This piece closes the top of a humanoid's torso frame, carries the neck, and is what the robot hangs from: up to 70 kg on two upright slings, 350 N each. Measured from the neck axis and the piece's underside (x sideways, y rearward, z up), it rests on two 8 mm side plates with M4 threads at x ±140, y ±34; the neck drive stands on top with a 26 mm pilot and four M2.5 threads on a 45 mm circle, M8 eye bolts to DIN 580 (collar 20 mm) seat at x ±151, z 15, leaning 45 degrees outward through 24 mm square openings in the covers, and a neck cover needs M3 threads on top at x ±56, y 0. Head cables pass near x 26, y 29, two plug cradles of 21 by 9 mm are bonded underneath at x ±52, y −36, and 20 pieces are needed a year.

An M8 eye bolt wants more thread than a light plate has, and its seat must lean. I could screw on separate lugs, but then a joint would lie in the lifting path. So plate and lugs are one piece, milled from thick 6061 plate. Most of it goes down to 8 mm, and at 20 a year the chips cost less than extra parts and their checking.

Each lug ends in a 22 mm square seat, enough for the collar and small enough for the opening. It is tapped 14 mm deep, square to the seat.

The ring's centre lies about 24 mm outside the side plate's screws: 350 × 24 = 8.4 N m. Beside the two weight-saving windows only 28 mm of width is left, which gives 28 MPa, far below the alloy's 240.

The M4 heads are sunk. The neck drive's screws come from below, and a 16 mm hole passes the head cables.

CAD program (OpenSCAD, mm):

```openscad
// Top plate. The origin lies between the robot's hips: the neck axis is at y 25, the plate's underside at z 412.

$fn = 96;
eps = 0.01;

SPINE_Y = 25;  // shoulders, neck and torso frame lie this far behind the hips
LEAD_IN = 0.4;  // chamfer of bores and spigots

// neck drive's cover
BOSS_D = 26;
REAR_PCD = 45;
REAR_COUNT = 4;
REAR_CLEARANCE = 2.9;

PLATE = 8;
SUNK = 3.5;  // what is left of a plate under a sunk screw head
SIDE_X = 136;  // inner face of the side plates
TOP_Z = 412;  // underside of the top plate
SIDE_CLEARANCE = 4.5;
SIDE_COUNTERBORE = 7.5;
NECK_COVER_THREAD = 3;

LUG = 22;  // width of the seat
LUG_LEAN = 45;
LUG_THREAD = [8, 14];  // diameter and depth
LUG_DRILL = [6.8, 16.5];
LUG_SEAT = [151, SPINE_Y, 427];

module both_ways() {
    children();
    mirror([1, 0, 0]) children();
}

module rect(u0, u1, v0, v1, r) {
    offset(r = r) offset(delta = -r)
        translate([u0, v0]) square([u1 - u0, v1 - v0]);
}

// A hole through the plate
module hole(x, y, d) {
    translate([x, y, TOP_Z - eps]) cylinder(d = d, h = PLATE + 2 * eps);
}

module lug_outline() {
    inner = LUG_SEAT.x - LUG / 2 * cos(LUG_LEAN);
    top = LUG_SEAT.z + LUG / 2 * sin(LUG_LEAN);
    outer = LUG_SEAT.x + LUG / 2 * cos(LUG_LEAN);
    low = LUG_SEAT.z - LUG / 2 * sin(LUG_LEAN);
    heel = inner - top + TOP_Z + PLATE;
    offset(r = -6.5) offset(delta = 6.5)
        polygon([
            [heel - 8, TOP_Z],
            [outer - low + TOP_Z, TOP_Z],
            [outer, low],
            [inner, top],
            [heel, TOP_Z + PLATE],
            [heel - 8, TOP_Z + PLATE]
        ]);
}

module lug() {
    translate([0, SPINE_Y, 0]) rotate([90, 0, 0])
        linear_extrude(LUG, center = true) lug_outline();
}

// Blind threads, with the drill's run-on
module lug_tap() {
    translate(LUG_SEAT) rotate([0, LUG_LEAN, 0]) {
        translate([0, 0, -LUG_THREAD[1]])
            cylinder(d = LUG_THREAD[0], h = LUG_THREAD[1] + eps);
        translate([0, 0, -LUG_DRILL[1]])
            cylinder(d = LUG_DRILL[0], h = LUG_DRILL[1]);
    }
}

// Pilot bore and holes that hold the neck drive by its cover
module rear_mount() {
    hole(0, SPINE_Y, BOSS_D);
    translate([0, SPINE_Y, TOP_Z + PLATE - LEAD_IN])
        cylinder(r1 = BOSS_D / 2, r2 = BOSS_D / 2 + LEAD_IN + eps, h = LEAD_IN + eps);
    for (k = [0 : REAR_COUNT - 1]) {
        a = (k + 0.5) * 360 / REAR_COUNT;
        hole(-REAR_PCD / 2 * sin(a), SPINE_Y + REAR_PCD / 2 * cos(a), REAR_CLEARANCE);
    }
}

module top_to_side() {
    for (y = [-34, 34]) {
        hole(SIDE_X + PLATE / 2, SPINE_Y + y, SIDE_CLEARANCE);
        translate([SIDE_X + PLATE / 2, SPINE_Y + y, TOP_Z + SUNK])
            cylinder(d = SIDE_COUNTERBORE, h = PLATE - SUNK + eps);
    }
}

difference() {
    union() {
        translate([0, 0, TOP_Z]) linear_extrude(PLATE) difference() {
            rect(-SIDE_X - PLATE - 2, SIDE_X + PLATE + 2, SPINE_Y - 42, SPINE_Y + 42, 6);
            both_ways() rect(68, 116, SPINE_Y - 28, SPINE_Y + 28, 9);
        }
        both_ways() lug();
    }
    hole(26, SPINE_Y + 29, 16);  // cables to neck and head
    both_ways() lug_tap();
    rear_mount();
    both_ways() top_to_side();
    both_ways() hole(56, SPINE_Y, NECK_COVER_THREAD);
}
```
